On a robot forearm's roll joint, a ring must hold the outer race of a 90 × 130 × 16 mm crossed-roller bearing in its casing and carry the front shaft seal, 100 × 114 × 8 mm. The race's front face lies 2 mm inside the casing's 156 mm end face, which has eight M5 threads 13 mm deep on a 142 mm circle; a 100 mm hub turns in the middle, and the rotating arm passes 11 mm ahead of the end face. The bearing sees about 90 N m of tilting at rest, taken as 270 N m in a hard stop, with welding spatter outside and grease inside; 3,000 rings are needed a year.

Only 11 mm separates the casing from the turning arm, so the flange is 10 mm thick and the screw heads are sunk 5.4 mm. That leaves 1 mm of running gap and 4.6 mm of metal under each head.

A hard stop loads the worst screw with 4 × 270 / (8 × 0.142) = 950 N, which an M5 holds several times over. Aluminium 6061 is therefore enough. The ring is turned from tube, drilled, and painted outside.

A short nose 129.85 mm across enters the casing and meets the bearing race 0.03 mm before the flange seats. It is faced to suit at fitting, so the screws really clamp the race. Liquid sealant under the flange keeps grease from creeping out round the nose. The seal's seat is 114 mm and 8.5 mm deep, which sets the seal half a millimetre below the face. Behind it the bore narrows to 106 mm as a shoulder for the seal, still 3 mm clear of the hub.

The model, in FreeCAD:

```python
"""J4 retainer. J4 is the roll joint, and z runs along its axis toward the rotating arm.

Levels count from the elbow axis, J3: the casing's end face lies at 257.
"""

import math
import FreeCAD as App
import Part
from FreeCAD import Vector

UPPER_ARM = 640  # J3 to the wrist centre
LEAD_IN = 0.4
NIP = 0.03  # a retainer meets its bearing so much before it seats; it is faced to suit at fitting
CLEAR = {3: 3.4, 4: 4.5, 5: 5.5, 6: 6.6, 8: 9, 10: 11, 16: 18}


def polar(radius, angle):
    return radius * math.cos(math.radians(angle)), radius * math.sin(math.radians(angle))


def circle_of(d, count, first=0):
    return [polar(d / 2, first + 360 * k / count) for k in range(count)]


def sunk(floor, d, rise, spots):
    """A round recess or spot face."""
    return [Part.makeCylinder(d / 2, rise, Vector(x, y, floor)) for x, y in spots]


def drilled(level, d, depth, spots):
    return [Part.makeCylinder(d / 2, depth, Vector(x, y, level - depth)) for x, y in spots]


BARREL_R = 78
BARREL_FRONT = 257
J4_BEARING_AT = 239
J4_BEARING = (90, 130, 16)
J4_FRONT_SEAL = (100, 114, 8)
RETAINER_CIRCLE = 142
ROOT = 268 - UPPER_ARM  # the arm's face that is bolted to the J4 hub, counted from the wrist centre


def steps(start, *lands):
    """A stepped contour (diameter, level), from lands (diameter, where it ends)."""
    levels = [start, *(end for _, end in lands)]
    return [(d, level) for k, (d, _) in enumerate(lands) for level in levels[k : k + 2]]


def broken(contour, side):
    """The contour with its outer corners chamfered. side: 1 outside, -1 in a bore."""
    padded, out = [(contour[0][0] - 9 * side, contour[0][1]), *contour, (contour[-1][0] - 9 * side, contour[-1][1])], []
    for before, (d, z), after in zip(padded, padded[1:], padded[2:]):
        if before[1] == z and side * (d - before[0]) > 1 and after[0] == d:
            out += [(d - 2 * side * LEAD_IN, z), (d, z + LEAD_IN)]
        elif after[1] == z and side * (d - after[0]) > 1 and before[0] == d:
            out += [(d, z - LEAD_IN), (d - 2 * side * LEAD_IN, z)]
        else:
            out.append((d, z))
    return out


def half_section(outside, inside):
    points = [Vector(d / 2, 0, z) for d, z in broken(outside, 1) + broken(inside, -1)[::-1]]
    return Part.Face(Part.makePolygon(points + points[:1]))


J4_BEARING_END = J4_BEARING_AT + J4_BEARING[2]
HUB_FACE = ROOT + UPPER_ARM
J4_RETAINER_FACE = HUB_FACE - 1
J4_RETAINER_SHAPE = (steps(J4_BEARING_END - NIP, (J4_BEARING[1] - 0.15, BARREL_FRONT), (2 * BARREL_R, J4_RETAINER_FACE)),
                     steps(J4_BEARING_END - NIP, (118, J4_BEARING_END + 1), (106, J4_RETAINER_FACE - 8.5), (J4_FRONT_SEAL[1], J4_RETAINER_FACE)))
counterbores = sunk(J4_RETAINER_FACE - 5.4, 9.5, 5.4, circle_of(RETAINER_CIRCLE, 8, 22.5))
screw_holes = drilled(J4_RETAINER_FACE - 5.4, CLEAR[5], 6, circle_of(RETAINER_CIRCLE, 8, 22.5))

retainer = half_section(*J4_RETAINER_SHAPE).revolve(Vector(0, 0, 0), Vector(0, 0, 1), 360)
for tool in counterbores + screw_holes:
    retainer = retainer.cut(tool)

result = retainer
Part.show(result)
```
